- The moving half of a folding joint: it carries a drone's rotor arm, swings 90° by hand and locks open. 1,600 a year.
- Datum: centre of the closing face, x out along the arm, z along the pivot.
- Fork: face 31 x 29 mm; 4 mm pivot pin at x -5, y 10.5; slot from z -10.5 to 11.1, which also holds a 0.5 mm wave washer.
- Arm: carbon tube, 25 mm outside, 23 mm bore, starting at x 18. It comes drilled for four 3 mm rivets: 3.1 mm holes along z, through both walls at x 26 and x 38.
- Locking hook: turns on a 2 mm pin at x 3, y -19, through a window 10.3 mm wide. A 5 mm coil spring pushes it at x 13.
- Motor wires pass through the middle.
- Load: 53 N of thrust, 355 mm out, along z.
- Rain and dust.

Thrust bends the joint with 53 N x 0.355 m = 19 N m. The closed faces take it best, so a 6 mm flange fills the fork's full 31 x 29 mm face.

Two ears, each 2.6 mm thick, run in the fork's slot. If one ear held the joint shut alone, it would pull 19,000 / 23.7 = 800 N. That is 52 MPa across the pin hole, far below the yield of 6061-T6. The pin hole is 4.03 mm, for a free swing with little play.

A 22.9 mm spigot reaches 38 mm into the tube, leaving a thin gap for epoxy, with cross holes for four rivets. A 19 mm bore runs right through for the wires.

A 10 mm lug carries the hook's pressed pin, and a shallow seat keeps the spring in place. All this is milled from both ends, the hook's side and along the pivot, then anodised. The volume is too small for a casting die.

CAD program (build123d, mm):

```python
"""Fold socket."""

import math
from build123d import *

CUT = Mode.SUBTRACT
PRESS = 0.01  # interference of a pressed pin, as a share of its diameter
ARM_D = 25
FORK_W = 31
FORK_H = 29
SPIGOT = 22.9
SPIGOT_L = 38
FOLD_BORE = 19
LEAD_IN = 0.5
PIVOT = (-5, 10.5)
PIVOT_D = 4
PIVOT_PLAY = 0.03
KNUCKLE_R = 5
EAR_Z = (7.9, 10.5)
SOCKET_FLANGE, SOCKET_COLLAR, RIVETS_FROM_SHOULDER, RIVET_HOLE = 6, 18, (8, 20), 3.1
HOOK_PIN = (3, -19)
HOOK_PIN_D = 2
HOOK_LUG_W = 10
HOOK_LUG_Y = -21.8
HOOK_SPRING_X, HOOK_SPRING_Y, SPRING_SEAT_D = 13, (-23.5, -11.5), 5.5


def block(x, y, z, mode=Mode.ADD):
    """Adds a box to the open part."""
    add(box(x, y, z), mode=mode)


def rod(start, way, d, length, mode=Mode.ADD, draft=0.0):
    """Adds a cylinder to the open part; with draft it narrows away from its start."""
    plane = Plane(start, z_dir=way)
    tip = d / 2 - length * math.tan(math.radians(draft))
    add(Solid.make_cone(d / 2, tip, length, plane) if draft else Solid.make_cylinder(d / 2, length, plane), mode=mode)


def panel(u, v, radius=0.0, mode=Mode.ADD):
    """Adds the rectangle between two values of each coordinate to the open sketch."""
    size = abs(u[1] - u[0]), abs(v[1] - v[0])
    with Locations((sum(u) / 2, sum(v) / 2)):
        if radius:
            RectangleRounded(*size, radius, mode=mode)
        else:
            Rectangle(*size, mode=mode)


def both(half):
    return -half, half


def about(middle, size):
    return middle - size / 2, middle + size / 2


def at_z(z):
    return Plane.XY.offset(z)


def box(x, y, z):
    """The box between two values of each of x, y and z."""
    low, high = zip(*map(sorted, (x, y, z)))
    return Solid.make_box(*(b - a for a, b in zip(low, high)), Plane(low))


side, back = FORK_W / 2, PIVOT[0] - KNUCKLE_R
with BuildPart() as part:
    block((0, SOCKET_FLANGE), both(side), about(0, FORK_H))
    block((0, SOCKET_FLANGE), (HOOK_LUG_Y, -side), about(0, HOOK_LUG_W))
    rod((0, 0, 0), (1, 0, 0), ARM_D, SOCKET_COLLAR)
    rod((SOCKET_COLLAR, 0, 0), (1, 0, 0), SPIGOT, SPIGOT_L)
    chamfer(part.edges().group_by(Axis.X)[-1], LEAD_IN)
    with BuildSketch(at_z(EAR_Z[0]), at_z(-EAR_Z[1])):
        with Locations(PIVOT):
            Circle(KNUCKLE_R)
        panel((back + KNUCKLE_R, 0), about(PIVOT[1], 2 * KNUCKLE_R))
    extrude(amount=EAR_Z[1] - EAR_Z[0])
    rod((0, 0, 0), (1, 0, 0), FOLD_BORE, SOCKET_COLLAR + SPIGOT_L, CUT)
    rod((*PIVOT, -FORK_H), (0, 0, 1), PIVOT_D + PIVOT_PLAY, 2 * FORK_H, CUT)
    rod((*HOOK_PIN, -FORK_H), (0, 0, 1), HOOK_PIN_D * (1 - PRESS), 2 * FORK_H, CUT)
    rod((HOOK_SPRING_X, HOOK_SPRING_Y[1], 0), (0, -1, 0), SPRING_SEAT_D, 3, CUT)
    for step in RIVETS_FROM_SHOULDER:
        rod((SOCKET_COLLAR + step, 0, -ARM_D), (0, 0, 1), RIVET_HOLE, 2 * ARM_D, CUT)

result = part.part
```
